One bar is to serve in two places of a kiosk's frame: two under the floor sheet and, turned over, four above the ceiling sheet, always between rails whose inner faces are 1,497 mm apart. Measured from mid-span, M4 screws hold the sheets at −700, −200, 200, 450 and 700 mm (the floor uses only the outer two), and in the roof a bundle of cables crosses at 660 mm in a grommet for a 20 mm hole. The worst load is 400 N from the machinery on the floor. Ceiling and roof are 40 mm apart, and two of the roof bars, at 430 mm centres, must leave a clear opening of 410 mm between them. Yearly need: 600.

The 410 mm opening between bars at 430 mm centres allows a width of 20 mm, and the roof space allows a height of 40 mm. A tube of 20 by 40 mm, set on edge, uses both. Taking the full 400 N at mid-span, the moment is 400 × 1,497 / 4 = 150 N m. With 2 mm walls the section modulus is 2,030 mm³, so the stress is 74 MPa, well below the yield of S235.

Five 6 mm holes in one narrow wall take M4 rivet nuts. The 20 mm cable hole runs through both tall walls at mid-height, where bending stress is lowest, and only 88 mm from the end, where the moment is small too. Every bar gets all the holes, used or not, so a single sawn and jig-drilled part covers all six places.

CAD program (FreeCAD, mm):

```python
"""Bearer."""

import FreeCAD as App
import Part
from FreeCAD import Vector


def both(size, middle=0):
    return middle - size, middle + size


def block(xs, ys, zs, r):
    """A box between two x, two y and two z, with its edges along x rounded."""
    (x0, x1), (y0, y1), (z0, z1) = xs, ys, zs
    box = Part.makeBox(x1 - x0, y1 - y0, z1 - z0, Vector(x0, y0, z0))
    return box.makeFillet(r, [e for e in box.Edges if e.BoundBox.XLength > (x1 - x0) / 2])


def tube(length, wide, high, wall):
    """A rectangular hollow section along x."""
    outside = block(both(length / 2), both(wide / 2), both(high / 2), 2 * wall)
    inside = block(both(length), both(wide / 2 - wall), both(high / 2 - wall), wall)
    return outside.cut(inside)


RIVET_NUTS = {4: (6, 8.7, 4.5, 4.7), 5: (7, 9.8, 5.5, 5.6), 8: (11, 12.9, 8, 9)}  # hole, length as set, thread, neck


WIDTH = 1600
FASCIA_T = 1.5
TUBE = 40
WALL = 2
RING_WIDE = 50
RING_X = WIDTH / 2 - FASCIA_T
BEARER_SCREW_XS = (-700, -200, 200, 450, 700)
BEARER_WAY = 660


def make_bearer():
    bar = tube(2 * (RING_X - RING_WIDE), TUBE / 2, TUBE, WALL)
    holes = [Part.makeCylinder(RIVET_NUTS[4][0] / 2, TUBE / 2, Vector(x, 0, TUBE / 4)) for x in BEARER_SCREW_XS]
    holes.append(Part.makeCylinder(GROMMET / 2, TUBE, Vector(BEARER_WAY, -TUBE / 2, 0), Vector(0, 1, 0)))
    return bar.cut(holes).removeSplitter()


GROMMET = 20

result = make_bearer()
Part.show(result)
```
